- Hollow column between a robot's body and its panning camera head; it also covers the pan drive.
- Datum: foot plane, on the pan axis.
- Below: a flat plate, 150 (x) by 156 (y), with M6 screws coming up at x = ±58, y = ±61.
- Above, at height 133: a bearing carrier with a 46 mm spigot, a 72 mm flange and four M4 screws on a 58 circle.
- Inside: an 83 mm gear wheel at height 26; a worm out to y = 65, up to height 39; a motor within x = −16 to 24, y = 16 to 58, up to height 83; its belt and pulleys from x = 34 to 48, out to y = 67; the bracket of worm and motor from x = −32 to 32, out to y = 63 up to height 52, and out to y = 58 from there up to height 83; a circuit board out to y = −68 near the foot.
- Load: a head of about 10 kg, its centre 100 above the top and up to 70 to one side.
- Hot, dusty, hosed down. 50 a year.

The contents are wide at the foot and narrow above, so the column tapers from 150 x 156 to 104 x 116 mm. The sides lean 9 to 10°, which lets a sand pattern draw without extra draft.

The head's moment is only 10 × 9.81 × 0.07 = 7 N m, so wall thickness follows from casting: 5 mm in A356. Milling this hollow from a block would turn most of it into chips, and a die would not pay for 50 a year.

The foot is cast open, which gives the core a wide seat and lets the drive be covered from above. A column in each corner holds an M6 thread 14 mm deep. The crown is 8 mm thick for the M4 threads.

Only foot and crown are milled: the foot flat for sealing, the crown bored 46 mm to centre the bearing carrier.

The model, in CadQuery:

```python
"""Pedestal."""

import cadquery as cq

RING_PCD = 58
FOOT = (150, 156)
CROWN = (104, 116)
PEDESTAL_H = 133
PEDESTAL_R = 8
PEDESTAL_WALL, CROWN_T, FOOT_SCREW, COLUMN_D = 5, 8, (58, 61), 20
BARREL_D = 46
PITCH = {3: 0.5, 4: 0.7, 5: 0.8, 6: 1, 8: 1.25}


def frustum(inset, low, high):
    """The pedestal's taper between two heights, so far inside its skin."""
    sections = []
    for z in (low, high):
        x, y = (a + (b - a) * z / PEDESTAL_H - 2 * inset for a, b in zip(FOOT, CROWN))
        section = cq.Sketch().rect(x, y).vertices().fillet(max(PEDESTAL_R - inset, 4))
        sections.append(section.moved(cq.Location(cq.Vector(0, 0, z))))
    return cq.Workplane("XY").placeSketch(*sections).loft()


def pedestal_room(stock=0):
    """The pedestal's hollow, and so far below its foot. A column in each corner takes a screw."""
    column = cq.Solid.makeCone(COLUMN_D / 2 + 3, COLUMN_D / 2 + 6, PEDESTAL_H)
    columns = (
        cq.Workplane("XY", origin=(0, 0, -stock - 1))
        .rarray(2 * (FOOT_SCREW[0] + 5), 2 * (FOOT_SCREW[1] + 5), 2, 2)
        .eachpoint(lambda loc: column.moved(loc), True)
    )
    return (
        frustum(PEDESTAL_WALL, -stock - 1, PEDESTAL_H - CROWN_T)
        .edges(">Z")
        .fillet(3)
        .cut(columns)
        .faces("%CONE")
        .edges("not <Z")
        .fillet(3)
    )


pedestal = frustum(0, 0, PEDESTAL_H).cut(pedestal_room())

# Barrel hole with its lead-in, and the ring's screw holes
pedestal = (
    pedestal.faces(">Z")
    .workplane(origin=(0, 0, PEDESTAL_H))
    .cskHole(BARREL_D, BARREL_D + 2 * 0.5, 90, depth=CROWN_T)
    .polarArray(RING_PCD / 2, 45, 360, 4)
    .hole(4, CROWN_T)
)

# Blind threads, drilled three pitches deeper
pedestal = (
    pedestal.faces("<Z")
    .workplane(origin=(0, 0, 0))
    .rarray(2 * FOOT_SCREW[0], 2 * FOOT_SCREW[1], 2, 2)
    .cboreHole(6 - PITCH[6], 6, 14, depth=14 + 3 * PITCH[6])
)

result = pedestal
```
